Split one gas line into two, one for each torch of a cutting machine. Three lines need it, for propane at 1 bar and for oxygen at 7 bar, so 120 pieces a year, all alike.

A solenoid valve sits above with a G1/4 male thread 9 mm long and a 6 mm bore. The piece hangs from it. Below, two hose nipples point straight down; each has a G1/4 thread 9 mm long, a 6 mm bore and a hexagon of 17 mm, and must be reachable with a spanner. Their hoses run side by side.

The valve's axis is 30 mm behind the back of a sheet panel, and neighbouring lines are 150 mm away. Each line is screwed together on the bench and goes in behind the panel as one. Passages have to be cleanable for oxygen. G1/4 screw plugs are in stock.

Oxygen rules out anything that traps dirt or burns easily, so this is a solid brass block with straight drilled passages. C360 flat bar, 25 × 40 mm, is sawn to 80 mm, then drilled and tapped from three sides.

The inlet is in the middle of the top and the outlets are 16 mm to either side below. The nipples' hexagons measure 19.6 mm over the corners, so 12 mm stay free between them for a spanner. As it is screwed on to the valve, the block's corners swing 42 mm from the axis; the panel is only 30 mm away, so this is done on the bench.

An 8 mm cross bore joins the three. It is drilled from one end and closed with a G1/4 plug, which comes out for cleaning. The ports behind the threads are 6 mm, as in the valve and nipples.

Threads are 13 mm deep for 9 mm fittings and end 3 mm short of the cross bore. In the 25 mm thickness they leave walls of 5.9 mm.

The part in FreeCAD (millimetres):

```python
"""Manifold."""

import FreeCAD as App
import Part
from FreeCAD import Vector

MANIFOLD, MANIFOLD_PORT_X, MANIFOLD_BORE = (80, 25, 40), 16, 8
G14 = 13.16
UP = Vector(0, 0, 1)
DOWN = Vector(0, 0, -1)
LEFT = Vector(-1, 0, 0)
SIDES = (-1, 1)


def holes(shape, diameter, depth, points, way):
    for point in points:
        shape = shape.cut(Part.makeCylinder(diameter / 2, depth, point, way))
    return shape


def make_manifold():
    """One inlet above and an outlet below for each torch, joined by a plugged cross bore."""
    length, width, height = MANIFOLD
    inlet = Vector(0, 0, height / 2)
    outlets = [Vector(s * MANIFOLD_PORT_X, 0, -height / 2) for s in SIDES]
    end = Vector(length / 2, 0, 0)
    manifold = Part.makeBox(length, width, height, Vector(-length / 2, -width / 2, -height / 2))
    for points, way in (([inlet], DOWN), (outlets, UP)):
        manifold = holes(manifold, G14, 13, points, way)
        manifold = holes(manifold, 6, height / 2, points, way)
    manifold = holes(manifold, MANIFOLD_BORE, length / 2 + MANIFOLD_PORT_X + 4, [end], LEFT)
    manifold = holes(manifold, G14, 13, [end], LEFT)
    return manifold.removeSplitter()


result = make_manifold()
Part.show(result)
```
